Each blade of a folding drone propeller hinges on one of these. It stands between a hub body below and a plate above.

- Datum: the hub body's upper face, z = 0. The body has a seat 8 mm across, down to z = -2.
- The plate's underside is at z = 6.7, with an equal seat up to z = 8.7.
- An M4 screw passes through and clamps plate and body onto the part at 2 N m, about 2.5 kN. The blade must still turn.
- The blade bears on it through a steel eye, 8.1 mm bore and 2 mm thick, centred at z = 3.7.
- Round the part, from z = 0 up: a wave washer in a gap of 0.7 mm, a friction washer of 0.5 mm, the blade's root of 5 mm and a second friction washer of 0.5 mm. The washers' bores are 8.2 mm.
- In flight the blade pulls sideways with 2 kN. Folding is by hand.
- Rain, dust and crop chemicals.
- 12,000 a year, two in each propeller.

The part does two jobs: it is the hinge pin, and it stops the screw from pinching the blade. A plain tube does both. Its length of 10.7 mm fills the space between the two seat floors, so the clamping goes through the sleeve.

As a beam between the middles of its seats, 8.7 mm apart, it bends under 2,000 × 4.7 × 4.0 / 8.7 = 4,300 N mm. With 7.96 mm outside and a 4.1 mm bore that is 94 MPa, well below the yield of 303 stainless at some 240 MPa. The screw's 2.5 kN adds about 80 MPa at the ends.

The outside leaves 0.04 mm in the seats and 0.14 mm in the eye. The bore just clears the screw, which keeps the wall thick.

It is turned and drilled from bar, parted off and faced to length. Edges of 0.2 mm help it into its seats.

CAD program (build123d, mm):

```python
"""Pivot sleeve. Its lower end is z = 0 here, which is z = -2 in the brief."""

from build123d import *

SLIP = 0.04
ROOT_T = 5
FRICTION_T = 0.5
WAVE_GAP = 0.7
HUB_GAP = WAVE_GAP + ROOT_T + 2 * FRICTION_T
SLEEVE_D, SLEEVE_IN_BODY, SLEEVE_IN_PLATE, SLEEVE_EDGE = 8, 2, 2, 0.2
SLEEVE_L = SLEEVE_IN_BODY + HUB_GAP + SLEEVE_IN_PLATE  # the screw clamps the plate onto the sleeve; the wave washer sets the friction
SLEEVE_BORE = 4.1
bore = SLEEVE_BORE
outside = SLEEVE_D - SLIP
height = SLEEVE_L
edge = SLEEVE_EDGE

with BuildPart() as ring:
    with BuildSketch():
        Circle(outside / 2)
        Circle(bore / 2, mode=Mode.SUBTRACT)
    extrude(amount=height)
    if edge:
        chamfer(ring.edges().filter_by(GeomType.CIRCLE).group_by(SortBy.RADIUS)[-1], edge)

result = ring.part
```
